- The row of upper teeth in a toy dinosaur's mouth, in a darker colour than the muzzle.
- It lies on the muzzle's flat ABS palate. Datum: the middle line, with y counted toward the snout.
- Half width of the palate: 19.5 mm at y = 56, 15 mm at y = 76, 11.8 mm at y = 92.
- Two holes through the palate's 1.8 mm wall, 2.6 mm across, at 16.8 mm each side of the middle and y = 56.
- Low ridges fill the middle of the palate, up to 12.2 mm each side at y = 56.
- Children put fingers in the mouth, which a spring of about 2 N closes. No sharp points.
- 60,000 a year.

Sixteen loose teeth would take too long to place by hand at this volume, so they stand on one horseshoe-shaped gum strip. It is moulded in dark ABS, which cements well to the ABS palate and needs no paint.

The strip is 4.4 mm wide and 1.6 mm thick. It follows the edge of the palate and stays just inside it: at y = 56 its outer edge lies at 19 mm, against 19.5. Its inner edge clears the ridges.

Two 2.5 mm pegs, 2.6 mm long, drop into the palate's holes. They place the strip while the cement sets.

The teeth stand 6.6 and 7.6 mm off the palate, so the row looks uneven. Each is 3.8 × 5.6 mm at its foot and tapers to a flat of about 1.2 × 3 mm, which is blunt to a finger. All taper the same way, to suit a two-plate tool that parts at the strip's foot. The others begin 1 mm above the palate, within the strip. The two front teeth stand across it, and begun at that height they would overhang it by 0.6 mm in front and behind and catch in the tool. So these two begin at the palate itself, with the same 3.8 × 5.6 mm foot.

CAD program (FreeCAD, mm):

```python
"""Upper teeth, drawn pointing up: the palate's surface lies at z = 13, and y runs toward the snout."""

import FreeCAD as App
import Part
from FreeCAD import Vector
from math import radians, tan

DRAFT = 0.6
PALATE = 13
GUM = [(19, 43), (16.8, 56), (12.5, 76), (9.4, 89), (0, 89.6)]


def both(half):
    """A symmetric outline from its half."""
    return half + [(-u, v) for u, v in reversed(half) if u]


def shifted(points, by, closed=False):
    """The corners of a line whose edges all move to their left."""
    ends = points[1:] + (points[:1] if closed else [])
    ways = [(b - a).normalize() for a, b in zip(points, ends)]
    lefts, out = [Vector(-w.y, w.x, 0) for w in ways], []
    for k, p in enumerate(points):
        i, j = (k - 1, k) if closed else (max(k - 1, 0), min(k, len(ways) - 1))
        out.append(p + (lefts[i] + lefts[j]) * (by / (1 + ways[i].dot(ways[j]))))
    return out


def strip(line, width):
    """The outline of a band along a line."""
    return shifted(line, -width / 2) + shifted(line, width / 2)[::-1]


def ring(u, v, inset, z):
    """The wire of a tooth's outline, set in all round, with its corners rounded."""
    r = 1.6
    du, dv = 1.9 - r, 2.8 - r
    corners = [(du, dv, 0), (-du, dv, 90), (-du, -dv, 180), (du, -dv, 270)]
    arcs = [Part.makeCircle(r - inset, Vector(u + x, v + y, z), Vector(0, 0, 1), a, a + 90) for x, y, a in corners]
    edges = []
    for k, arc in enumerate(arcs):
        following = arcs[(k + 1) % 4]
        edges += [arc, Part.makeLine(arc.Vertexes[-1].Point, following.Vertexes[0].Point)]
    return Part.Wire(edges)


def lofted(wires):
    """A solid ruled through wires. Its flat facets are true planes."""
    faces = []
    for face in Part.makeLoft(wires, True, True).Faces:
        if not isinstance(face.Surface, (Part.Plane, Part.Cone)):
            points = [p.Point for p in face.OuterWire.OrderedVertexes]
            face = Part.Face(Part.makePolygon(points + points[:1]))
        faces.append(face)
    return Part.Solid(Part.Shell(faces))


def pad(outline, root, tip, draft=DRAFT):
    """A rib or pad: its outline is that of its tip, and it grows toward its root."""
    wires = []
    for h, inset in ((root, -abs(tip - root) * tan(radians(draft))), (tip, 0)):
        points = [p + Vector(0, 0, h) for p in shifted(outline, inset, True)]
        wires.append(Part.makePolygon(points + points[:1]))
    return lofted(wires)


gum = [Vector(u, v, 0) for u, v in both(GUM)]
teeth = pad(strip(gum, 4.4), PALATE, PALATE + 1.6)
parts = []
for (a, b), count in zip(zip(GUM, GUM[1:]), (2, 3, 2, 1)):
    foot = 1 if b[0] else 0  # the front teeth are deeper than the strip, so they begin at the palate
    for k in range(count):
        u, v = (p + (q - p) * (k + 0.5) / count for p, q in zip(a, b))
        for s in (1, -1):
            parts.append(lofted([ring(s * u, v, 0, PALATE + foot), ring(s * u, v, 1.3, PALATE + 6.6 + k % 2)]))
for s in (1, -1):
    parts.append(Part.makeCylinder(2.5 / 2, 0.5 + 2.6, Vector(s * GUM[1][0], GUM[1][1], PALATE - 2.6)))

result = teeth.multiFuse(parts).removeSplitter()
Part.show(result)
```
